- Carries a battery's management board above two cell stacks and shields the stacks from dropped parts. 10,000 a year.
- Datum: cabinet centre, top of the stacks' end plates; x right, y to the rear.
- The plates end at y = 80, with ports for 4.2 mm tapping screws at x = ±135.5 and ±167.5, 8 mm down.
- Straps 1.2 mm high cross the plates at y = −90 to −70 and 58 to 78.
- In front a fixed 2.5 mm rail, y = −94.5 to −92, has slots 24 x 3.1 at x = ±90, 2.75 mm up.
- Board: M3 posts at x = −109, −47, 50, 90 and 122 with y = −55 and 61; also (−109, 3), (122, 3), (25.5, −37) and (25.5, 43).
- Half of the board's 13 W of transistor heat comes down round (70, 3).
- Hands and tools reach it only from the rear.
- It needs an earth point and holds for three cable runs.

Only the rear is within reach, so the front has to hold itself. Two tongues, 20 mm wide, slide into the rail's slots, and two tabs at the back bend down over the plates' ends and take four screws. Their 5 mm holes allow for the stacks' tolerances.

The sheet is 1.5 mm galvanised steel: it takes press-in posts, conducts the 6 or 7 W away and needs no paint under the earth lug. A progressive die does the holes, forms and bends.

Four pressed feet, 14 mm square and 2 mm deep, stand on the end plates. They lift the tray 0.8 mm clear of the straps, which would otherwise carry it unevenly. Flanges 12 mm high stiffen both side edges.

Fourteen 4.2 mm holes take the posts, and one of 4 mm takes the earth stud. Three lanced bridges, 4 mm wide and 3 mm high, hold cable ties, so no extra clips are needed.

The model, in CadQuery:

```python
"""Tray. The bulkhead over the modules: tongues into the upper rail, tabs onto the end plates.
X and y are the brief's; z = 0 is the tray's underside, 2 mm above the top of the end plates."""

import math
import cadquery as cq

ROOT2 = math.sqrt(2)
SIDES = (-1, 1)
CLEAR = {3: 3.4, 4: 4.5, 5: 5.5, 6: 6.6, 8: 8.4}
CLINCH_HOLE = {3: 4.2, 4: 5.4, 5: 6.4, 6: 8.7}
SHEET = 1.5
EMBOSS_R = 5
Z_SEAT = 118
CELL_T = 71.7
POLE_X = 61.5
CELLS = 8
PAD_GAP = 1.5
CELL_PITCH = CELL_T + PAD_GAP
STACK = CELLS * CELL_PITCH - PAD_GAP
INSULATOR_T = 1
PLATE_T = 16
PLATE_L = 172
PLATE_Z = 20
PLATE_Y = STACK / 2 + INSULATOR_T + PLATE_T / 2
MODULE_L = 2 * PLATE_Y + PLATE_T
MODULE_X, MODULE_Y, MODULE_Z = 90, -112, Z_SEAT + MODULE_L / 2
BLOCK_SCREW = 16
Y_RAIL = MODULE_Y + PLATE_Z
Y_PLATE_END = Y_RAIL + PLATE_L
TERMINAL_X = MODULE_X - POLE_X
TERMINAL_Z = MODULE_Z + PLATE_Y
SOCKET_X = 3
TRAY_W, TRAY_FOOT, TRAY_FLANGE, TRAY_TONGUE = 356, 2, 12, 20
Z_TRAY = Z_SEAT + MODULE_L + TRAY_FOOT
TRAY_SCREW_X = [side * (MODULE_X + POLE_X + k * BLOCK_SCREW) for side in SIDES for k in SIDES]
TRAY_EARTH, TRAY_REAR = (-142, 66), 88
TRAY_FEET, TRAY_FOOT_W = [(side * 156, y) for side in SIDES for y in (-58, 20)], 14
TRAY_TIES, TIE_L, TIE_W, TIE_H = [(56, 78), (105, -73), (45, -73)], 18, 4, 3
BMS_X = (-115, 128)
POST_Y = (SOCKET_X - 58, SOCKET_X + 58)
POST_X = (BMS_X[0] + 6, -47, BMS_X[1] - 6)
BMS_POSTS = [*[(x, y) for x in POST_X for y in POST_Y], *[(x, SOCKET_X) for x in POST_X[::2]], *[(TERMINAL_X - 3, SOCKET_X + 40 * side) for side in SIDES]]
SINK_X = 70
FIN_PITCH = 10
SINK_POSTS = [(SINK_X + side * 2 * FIN_PITCH, y) for side in SIDES for y in POST_Y]


def mound(length, width, height):
    """An emboss with walls at 45 degrees, by the sizes of its flat top."""
    upper = cq.Workplane("XY").box(2 * length, 2 * width, 2 * height, centered=(True, True, False))
    return (
        cq.Workplane("XY")
        .rect(length + 2 * height, width + 2 * height)
        .extrude(height, both=True)
        .edges("|Z")
        .fillet(EMBOSS_R + height)
        .faces(">Z")
        .edges()
        .chamfer(height)
        .intersect(upper)
    )


formed = True

half, front = TRAY_W / 2, Y_RAIL + 1
tab_x, tab_w, root = MODULE_X + POLE_X, 2 * BLOCK_SCREW + 12, Y_PLATE_END - 5
bend = 2 * SHEET  # outside radius; the inside radius is one thickness

# floor with its two side flanges
tray = (
    cq.Workplane("XZ", origin=(0, root, 0))
    .moveTo(-half, TRAY_FLANGE)
    .lineTo(-half, bend)
    .tangentArcPoint((-half + bend, 0), relative=False)
    .lineTo(half - bend, 0)
    .tangentArcPoint((half, bend), relative=False)
    .lineTo(half, TRAY_FLANGE)
    .lineTo(half - SHEET, TRAY_FLANGE)
    .lineTo(half - SHEET, bend)
    .tangentArcPoint((half - bend, SHEET), relative=False)
    .lineTo(-half + bend, SHEET)
    .tangentArcPoint((-half + SHEET, bend), relative=False)
    .lineTo(-half + SHEET, TRAY_FLANGE)
    .close()
    .extrude(root - front)
)

# rear edge between the tabs, and the tongues in front
rear = (
    cq.Workplane("XY")
    .box(2 * (tab_x - tab_w / 2 - 4), TRAY_REAR, SHEET, centered=(True, False, False))
    .edges("|Z")
    .fillet(3)
)
tray = tray.union(rear)
for side in SIDES:
    tongue = (
        cq.Workplane("XY")
        .box(TRAY_TONGUE, 16, SHEET, centered=(True, True, False))
        .edges("|Z")
        .fillet(3)
        .translate((side * MODULE_X, front, 0))
    )
    tray = tray.union(tongue)

# tabs bent down over the end plates
tab_end, tab_bottom = Y_PLATE_END + SHEET, -TRAY_FOOT - PLATE_T + 1
for side in SIDES:
    tab = (
        cq.Workplane("YZ", origin=(side * tab_x, 0, 0))
        .moveTo(root, 0)
        .lineTo(Y_PLATE_END - SHEET, 0)
        .tangentArcPoint((Y_PLATE_END, -SHEET), relative=False)
        .lineTo(Y_PLATE_END, tab_bottom)
        .lineTo(tab_end, tab_bottom)
        .lineTo(tab_end, SHEET - bend)
        .tangentArcPoint((tab_end - bend, SHEET), relative=False)
        .lineTo(root, SHEET)
        .close()
        .extrude(tab_w / 2, both=True)
    )
    tray = tray.union(tab)

screw_holes = (
    cq.Workplane("XZ", origin=(0, Y_PLATE_END, TERMINAL_Z - Z_TRAY))
    .pushPoints([(x, 0) for x in TRAY_SCREW_X])
    .circle(CLEAR[4] / 2 + 0.25)
    .extrude(2 * SHEET, both=True)
)
post_holes = (
    cq.Workplane("XY")
    .pushPoints(BMS_POSTS + SINK_POSTS)
    .circle(CLINCH_HOLE[3] / 2)
    .extrude(2 * SHEET, both=True)
)
earth_hole = cq.Workplane("XY").pushPoints([TRAY_EARTH]).circle(2).extrude(2 * SHEET, both=True)
tray = tray.cut(screw_holes).cut(post_holes).cut(earth_hole)

if formed:
    foot = mound(TRAY_FOOT_W, TRAY_FOOT_W, TRAY_FOOT).rotate((0, 0, 0), (1, 0, 0), 180)
    for x, y in TRAY_FEET:
        tray = tray.union(foot.translate((x, y, 0))).cut(foot.translate((x, y, SHEET)))

    def bridge(x, y, z):
        width = TIE_L + (2 * z - SHEET) * (ROOT2 - 1)
        return (
            cq.Workplane("XZ", origin=(x, y, z))
            .polyline([(-width / 2, 0), (width / 2, 0), (width / 2 - TIE_H, TIE_H), (TIE_H - width / 2, TIE_H)])
            .close()
            .extrude(TIE_W / 2, both=True)
        )

    for x, y in TRAY_TIES:  # lanced bridges for cable ties
        tray = tray.union(bridge(x, y, SHEET)).cut(bridge(x, y, 0))

result = tray
```
